- Two a year, for the front of a laboratory robot.
- It holds the emergency stop button out where a hand finds it at once.
- Button: 16 mm thread, collar and nut 20 mm across, clamped from both sides of a 2 mm seat. Contacts 20 mm square reach 28 mm behind the seat's outer face, and their lugs 6 mm more; leads are soldered on there.
- It stands on a flat upright plate, 84 mm wide. Two M3 screws go through bracket and plate, 36 mm to each side of the middle, at 584 mm above the floor.
- Below, a sensor on the same plate reaches up to 552 mm. The plate ends at 608 mm.
- Load: a slap of 150 N straight on the button.

The button needs 34 mm behind its seat, and the leads need room to turn. A hat section 46 mm high gives 12 mm between the lugs and the plate.

Open ends suit this better than a box: leads leave upward, and fingers reach the nut. The legs are 44 mm apart inside, which leaves 12 mm beside the nut on each side. The hat is 48 mm tall, from 560 to 608 mm, so it clears the sensor by 8 mm and ends with the plate. The feet run out to the plate's edges and take the two screws in 3.4 mm holes.

A slap bends the crown most, beside the button's hole: at worst 150 × 44 / 4 = 1,650 N·mm on 21 mm³, or 78 MPa against a yield of 190. The button's 2 mm seat can therefore set the thickness.

It is cut from 5052-H32 sheet by laser, with a 16.2 mm hole for the button, and folded four times, feet first and then the crown. Yellow paint sets off the red button.

The part in OpenSCAD (millimetres):

```openscad
// Stop bracket. A hat that carries the stop button; z = 0 lies under its feet, on the upright plate, and z points out to the button. y points up, from 584 mm above the floor.

$fn = 96;
eps = 0.01;

CLEAR_3 = 3.4;
SHEET_T = 2;
BEND_R = 2;
BAR_HOLE_X = 36;
STOP_PLATE = 48;
STOP_OUT = 46;
STOP_HOLE = 16.2;
GYRO_MOUNT_W = 84;

FOLD = BEND_R + SHEET_T;
STOP_FOOT_HOLES = [for (s = [-1, 1]) [s * BAR_HOLE_X, 0]];

x = STOP_PLATE / 2;
crown = STOP_OUT - SHEET_T;

// Points of a quarter arc, from angle a to angle b
function arc(centre, r, a, b, n = $fn / 4) =
    [for (i = [0:n]) let (t = a + (b - a) * i / n) centre + r * [cos(t), sin(t)]];

module on(z, points) {
    for (p = points) translate([p[0], p[1], z]) children();
}

module bore(d, depth) {
    translate([0, 0, -depth - eps]) cylinder(d = d, h = depth + 2 * eps);
}

module half_section() {
    foot_bend = [x + BEND_R, FOLD];
    crown_bend = [x - FOLD, STOP_OUT - FOLD];
    polygon(concat(
        [[GYRO_MOUNT_W / 2, 0]],
        arc(foot_bend, FOLD, 270, 180),
        arc(crown_bend, BEND_R, 0, 90),
        [[-eps, crown], [-eps, STOP_OUT]],
        arc(crown_bend, FOLD, 90, 0),
        arc(foot_bend, BEND_R, 180, 270),
        [[GYRO_MOUNT_W / 2, SHEET_T]]
    ));
}

module section() {
    half_section();
    mirror([1, 0]) half_section();
}

module hat() {
    difference() {
        rotate([90, 0, 0]) linear_extrude(STOP_PLATE, center = true) section();
        on(STOP_OUT, [[0, 0]]) bore(STOP_HOLE, SHEET_T);
        on(SHEET_T, STOP_FOOT_HOLES) bore(CLEAR_3, SHEET_T);
    }
}

hat();
```
